- A lift actuator on a glass lifter pushes with up to 12 kN. This pin joins either of its ends to a welded steel fork and lets it swivel.
- Fork: two 10 mm lugs, 34 mm apart, with 16 mm reamed holes. Outside width is 54 mm, but after welding it may be up to 2.6 mm wider or 1.2 mm narrower.
- Actuator eye: 33 mm wide, hole 16.1 mm.
- Datum: the fork's outboard face. The pin goes in from there. Beyond the inboard face only 18 mm is free.
- It must come out with hand tools when an actuator is changed, after years in rain and dust.
- Quantity: 480 a year.

Bending governs, not shear. Each lug takes 6 kN, and its middle lies 13.75 mm outside the middle of the half eye it supports. That gives 82,500 N mm on 396 mm³, or 208 MPa. Mild steel would have almost nothing left, so the pin is turned from 42CrMo4 and zinc-plated.

The shank is 15.92 mm, a sliding fit in the reamed holes, so a clean pin can be drawn by hand. One that has rusted in can't: a smooth head would lie flat on the lug with nothing to pull on, and the 11.3 mm left behind the tip is too little for a drift and hammer. So the head has an M8 thread in its middle, 12 mm deep, and a bolt through a piece of tube set over the head draws the pin. The drilled hole ends 13.8 mm under the head, where the moment is at most 6,000 x 8.8 = 52,800 N mm. On the 383 mm³ left round the hole that is 138 MPa, so the middle of the pin still governs. The pin goes in greased, with its thread packed with grease against rust and dirt. A head 22 mm across and 4 mm high stops it at the outboard lug. A groove for a standard 16 mm circlip holds the other end.

The groove starts 56.6 mm under the head, 2.6 mm beyond the nominal fork. The widest fork still lets the circlip in, and a shim ring chosen at assembly fills the space on narrower ones. The tip ends 6.7 mm past the nominal fork, well within the 18 mm.

The part in CadQuery (millimetres):

```python
"""Short pin."""

import math
import cadquery as cq

LUG = 10
LIFT_GAP = 34
SMALL_PIN_D = 16
CLIP_PLAY = 2.6


def lathe(*corners):
    """Revolves a half section of corners (radius, z) about z."""
    return cq.Workplane("XZ").polyline(corners).close().revolve(360, (0, 0, 0), (0, 1, 0))


GROOVES = {16: (15.2, 1), 20: (19, 1.2), 25: (23.9, 1.2)}  # DIN 471: groove diameter, thickness of the clip


def pin_shank(d, grip):
    """Corners from under the head to the tip: a sliding fit and the circlip's groove."""
    r, (groove, clip) = d / 2 - 0.04, GROOVES[d]
    a, b = -grip - CLIP_PLAY, -grip - CLIP_PLAY - 0.1 - clip
    return (r, 0), (r, a), (groove / 2, a), (groove / 2, b), (r, b), (r, b - 2), (r - 1, b - 3), (0, b - 3)


grip = LIFT_GAP + 2 * LUG
d = SMALL_PIN_D
head = (22, 4)
thread, pitch, drill, deep = 8, 1.25, 6.8, 12  # M8 in the head, to draw a pin that has rusted in
root = head[1] - deep
end = root - 3 * pitch  # the drill runs on past the thread

pin = lathe(
    (0, head[1]),
    (head[0] / 2 - 1, head[1]),
    (head[0] / 2, head[1] - 1),
    (head[0] / 2, 0),
    *pin_shank(d, grip),
)
pin = pin.cut(
    lathe(
        (0, head[1]),
        (thread / 2, head[1]),
        (thread / 2, root),
        (drill / 2, root),
        (drill / 2, end),
        (0, end - drill / 2 / math.tan(math.radians(59))),
    )
)

result = pin
```
